- With this screw the setter moves the hob slide of a gear hobbing machine by 101.6 mm, to bring fresh hob teeth into use. The slide is clamped before cutting, so the screw carries no cutting force.
- Datum: front face of the bracket that holds the screw, distances to the rear.
- Bracket: 0–28 mm, bore 20.1 mm. A dial, 20 mm long, in front of it and a collar behind it take the thrust.
- Slide's lug: cast iron, threaded Tr 20 × 4, 50 mm long, at 258–308 mm in mid-travel. Behind it is a blind pocket, 38 mm wide and 117.6 mm deep, that moves with it.
- Two more collars, 14 mm wide, stop the lug at both ends of its travel. Dial and collars have 20 mm bores and M6 set screws.
- Turned by a wrench from the front. Allow 1 kN of drag.
- One per machine, 40 a year.

The screw has to be wound through bracket, collars and lug from the front, so its body is 20 mm in diameter throughout. Shoulders behind the bracket would block that; the collars do their work, and can be set.

The lug works on the thread from 207.2 to 358.8 mm: 50 mm of lug plus 101.6 mm of travel. The stop collars sit at the two ends of this stretch. The body ends with the rear collar at 372.8 mm, which leaves 2 mm to the pocket's floor when the slide is fully forward.

The thread runs on to the rear end, from 207.2 to 372.8 mm, and the rear collar sits on its crests. If the last 14 mm were plain and 20 mm in diameter, the screw couldn't be fitted, for the lug's thread is only 16 mm wide inside.

In front, an 11 mm square, 20 mm long, takes the wrench. It measures 14.5 mm across its corners, so the dial passes over it.

At 1 kN of drag the thread alone takes about 1000 N × 9 mm × 0.23 = 2 N m. The lead angle is only 4°, so the slide stays put until it is clamped.

C45 is ample for this and threads well. The screw is turned and threaded between centres, since it is 415 mm long, and the square is milled.

The model, in FreeCAD:

```python
"""Shift screw. z runs to the rear; z = 0 lies 134 mm behind the bracket's front face."""

import FreeCAD as App
import Part
from FreeCAD import Vector

PLAY = 0.05  # running clearance of ways and plain bearings
HOB_SHIFT = 101.6
SHIFT_D = 20
SHIFT_BRACKET_Y = (-150, -90)
SHIFT_LUG_Y = (124, 174)

SHIFT_DIAL_Y = sum(SHIFT_BRACKET_Y) / 2 - 14 - PLAY
# Tr 20 x 4, drawn plain; it runs on under the rear collar, 14 wide, to the end, so that the screw can be wound through the lug
SHIFT_THREAD, SHIFT_SQUARE = (SHIFT_LUG_Y[0] - HOB_SHIFT / 2, SHIFT_LUG_Y[1] + HOB_SHIFT / 2 + 14), 11

# Shaft, chamfered at both ends
start, end = SHIFT_DIAL_Y - 22, SHIFT_THREAD[1]
shaft = Part.makeCylinder(SHIFT_D / 2, end - start, Vector(0, 0, start))
shaft = shaft.makeChamfer(1, [e for e in shaft.Edges if isinstance(e.Curve, Part.Circle)])

# Square with rounded corners
square_start = SHIFT_DIAL_Y - 42
square = Part.makeBox(SHIFT_SQUARE, SHIFT_SQUARE, start - square_start,
                      Vector(-SHIFT_SQUARE / 2, -SHIFT_SQUARE / 2, square_start))
square = square.common(Part.makeCylinder((SHIFT_SQUARE + 3.5) / 2, start - square_start,
                                         Vector(0, 0, square_start)))

screw = shaft.fuse(square).removeSplitter()

result = screw
Part.show(result)
```
